This cover closes the top, sides and rear of a plug-in network module and grounds it to the host's cage, into which it slides rear end first. Measure x from the back of the module's head and z from the head's underside, in mm.

The cage opening is 14.0 wide and runs from z 2.7 up to 11.65. Body envelope: 13.4 wide, z 2.7…11.2, rear face at x 51. Inside sits a cast base 12.86 wide, with its rim at z 10.94 and its end at x 40.6. Under both edges it has rebates 0.26 deep, from y ±5.0 outward, behind x 9.05. Its side walls are notched at x 28.95…36.25, from z 5.1 up. Lugs under its front end stop the module against the cage's front edge, at x 3.45. The cover must go on from the rear and stay without screws. The host's connector enters from behind, below z 8, 11.9 wide. Ground has to be made at both sides and the top. Yearly need: 300,000.

Grounding needs springs and the envelope leaves 0.27 mm a side, so the cover and its springs are one strip of half-hard stainless 304, 0.2 mm thick, from a progressive die.

Four fingers are cut from it, two on top and two at the sides. Each is rooted toward the rear and arched, so it enters the cage on a gentle slope with its free tip trailing. The arches stand out far enough for the cage to press them in by 0.23 mm on top and 0.19 at the sides.

Lips 0.2 mm thick run in the base's rebates and hold the cover down. A tab 7.2 mm long in each side is pressed 15° inward into the base's notch once the cover is on, and stops it sliding back. The lips end at x 39.4 and the rear wall stops at z 8.5, which leaves the connector its way in. Slots round fingers and tabs are 0.4 mm, twice the strip, so that punches last.

CAD program (CadQuery, mm):

```python
"""Sleeve."""

import math

import cadquery as cq

BODY_W, BODY_H, REAR, UNDER = 13.4, 8.5, 51, 2.7
TOP = UNDER + BODY_H
STOP_X = REAR - 47.55
BEND_R = 0.25
SLOT = 0.4
SLEEVE_T, SLEEVE_X, RAKE, BACK_W, BACK_Z = 0.2, 0.4, 1.9, 12, 8.5
TOP_FINGER, TOP_FINGER_Y, TOP_FINGER_W = (6.6, 21.5), 2.55, 2.3
SIDE_FINGER, SIDE_FINGER_Z, SIDE_FINGER_W = (6.2, 18.4), 7.3, 2
TOP_ARCH, SIDE_ARCH, ARCH_R = 0.7, 0.5, 4
LOCK_X, LOCK_Z, LOCK_ANGLE = (29, 36.2), (5.2, 6.8), 15
PEEP, PEEP_L, PEEP_H = (42, 6.3), 2.2, 0.9
STOP_Y, STOP_W, STOP_H, TAB_X = 1.3, 1.9, 0.9, STOP_X - 0.15  # the base's lugs meet the cage first
LIP_X, LIP_Y, RELIEF_W, RELIEF_Z = (9.1, 39.4), 5.2, 0.8, 3.5  # lips under the base
VY, V0, V1 = (BODY_W - SLEEVE_T) / 2, UNDER + SLEEVE_T / 2, TOP - SLEEVE_T / 2
SLEEVE_END = REAR - BEND_R - SLEEVE_T
CHANNEL = [(0, V1), (VY, V1), (VY, UNDER)]
LIP = [(VY, RELIEF_Z + SLOT), (VY, V0), (LIP_Y, V0)]
BACK = [(SLEEVE_END - 1, V1), (REAR - SLEEVE_T / 2, V1), (REAR - SLEEVE_T / 2, BACK_Z)]
STOP = [(TAB_X + 1, V1), (TAB_X - SLEEVE_T / 2, V1), (TAB_X - SLEEVE_T / 2, TOP + STOP_H)]
STOP_WINDOW = (TAB_X - STOP_H - 2 * SLOT, TAB_X + 2 * BEND_R, -STOP_Y - STOP_W / 2 - SLOT, STOP_Y + STOP_W / 2 + SLOT)
RAKE_CUT = [(REAR - RAKE, UNDER), (REAR, UNDER), (SLEEVE_END, TOP - 1)]


def arch(tip, root, rise, level):
    """The middle line of a grounding finger, from its root."""
    return [(root + 1, level), (root - SLOT, level), ((tip + root) / 2, level + rise), (tip, level)]


def strip(plane, line, t, r=BEND_R):
    """The section of a strip t thick, bent to the inside radius r, drawn on a workplane."""
    points = [cq.Vector(*p) for p in line]
    runs = [(b - a).normalized() for a, b in zip(points, points[1:])]

    # Ends of the straight runs on the middle line, each with its direction
    ends = [(points[0], runs[0])]
    for corner, d0, d1 in zip(points[1:-1], runs, runs[1:]):
        setback = (r + t / 2) * math.tan(d0.getAngle(d1) / 2)
        ends += [(corner - d0 * setback, d0), (corner + d1 * setback, d1)]
    ends.append((points[-1], runs[-1]))

    left = [(p.x - d.y * t / 2, p.y + d.x * t / 2) for p, d in ends]
    right = [(p.x + d.y * t / 2, p.y - d.x * t / 2) for p, d in ends]
    section = plane.moveTo(*left[0])
    for i, p in enumerate(left + right[::-1]):
        if i == 0:
            continue
        if i % 2 == 0 and i != len(left):
            section = section.tangentArcPoint(p, relative=False)  # a bend
        else:
            section = section.lineTo(*p)
    return section.close()


def rect(sketch, u0, u1, v0, v1):
    """A rectangle by its edges, added to the sketch at hand."""
    return sketch.moveTo((u0 + u1) / 2, (v0 + v1) / 2).rect(abs(u1 - u0), abs(v1 - v0))


def window(tip, root, middle, width):
    """The edges of the opening that a finger lies in."""
    return tip - SLOT, root, middle - width / 2 - SLOT, middle + width / 2 + SLOT


def side(y):
    """The x-z plane at y; it extrudes toward -y."""
    return cq.Workplane("XZ", origin=(0, y, 0))


locked = True

top_window = window(*TOP_FINGER, TOP_FINGER_Y, TOP_FINGER_W)
side_window = window(*SIDE_FINGER, SIDE_FINGER_Z, SIDE_FINGER_W)
lock, angle = LOCK_Z[1] - SLOT - LOCK_Z[0], math.radians(LOCK_ANGLE)

# One half of the sleeve, at +y
sleeve = strip(cq.Workplane("YZ", origin=(SLEEVE_X, 0, 0)), CHANNEL, SLEEVE_T).extrude(SLEEVE_END - SLEEVE_X)

# Openings of the side and of the top
openings = rect(side(BODY_W / 2), *side_window)
openings = rect(openings, LOCK_X[0] - SLOT, LOCK_X[1] + SLOT, LOCK_Z[0] - SLOT, LOCK_Z[1])
openings = rect(openings, LIP_X[0] - RELIEF_W, LIP_X[1] + SLOT, UNDER, RELIEF_Z)
openings = openings.polyline(RAKE_CUT).close()
openings = openings.moveTo(*PEEP).slot2D(PEEP_L, PEEP_H)
sleeve = sleeve.cut(openings.extrude(SLEEVE_T))

openings = rect(cq.Workplane("XY", origin=(0, 0, TOP)), *top_window)
openings = rect(openings, *STOP_WINDOW)
sleeve = sleeve.cut(openings.extrude(-SLEEVE_T))

# Grounding fingers
sleeve = sleeve.union(
    strip(side(TOP_FINGER_Y), arch(*TOP_FINGER, TOP_ARCH, V1), SLEEVE_T, ARCH_R).extrude(TOP_FINGER_W / 2, both=True)
)
sleeve = sleeve.union(
    strip(
        cq.Workplane("XY", origin=(0, 0, SIDE_FINGER_Z)), arch(*SIDE_FINGER, SIDE_ARCH, VY), SLEEVE_T, ARCH_R
    ).extrude(SIDE_FINGER_W / 2, both=True)
)

# Stop tab, back wall, lip, and the tab that is pressed into the base's notch
sleeve = sleeve.union(strip(side(STOP_Y), STOP, SLEEVE_T).extrude(STOP_W / 2, both=True))
sleeve = sleeve.union(strip(side(BACK_W / 2), BACK, SLEEVE_T).extrude(BACK_W / 2))
sleeve = sleeve.union(
    strip(cq.Workplane("YZ", origin=(LIP_X[0], 0, 0)), LIP, SLEEVE_T).extrude(LIP_X[1] - LIP_X[0])
)
pressed = [(VY, LOCK_Z[1] - SLOT), (VY - lock * math.sin(angle), LOCK_Z[1] - SLOT - lock * math.cos(angle))]
tab = [(VY, LOCK_Z[1] + SLOT), *(pressed if locked else [(VY, LOCK_Z[0])])]
sleeve = sleeve.union(
    strip(cq.Workplane("YZ", origin=(LOCK_X[0], 0, 0)), tab, SLEEVE_T).extrude(LOCK_X[1] - LOCK_X[0])
)

result = sleeve.mirror("XZ", union=True)
```
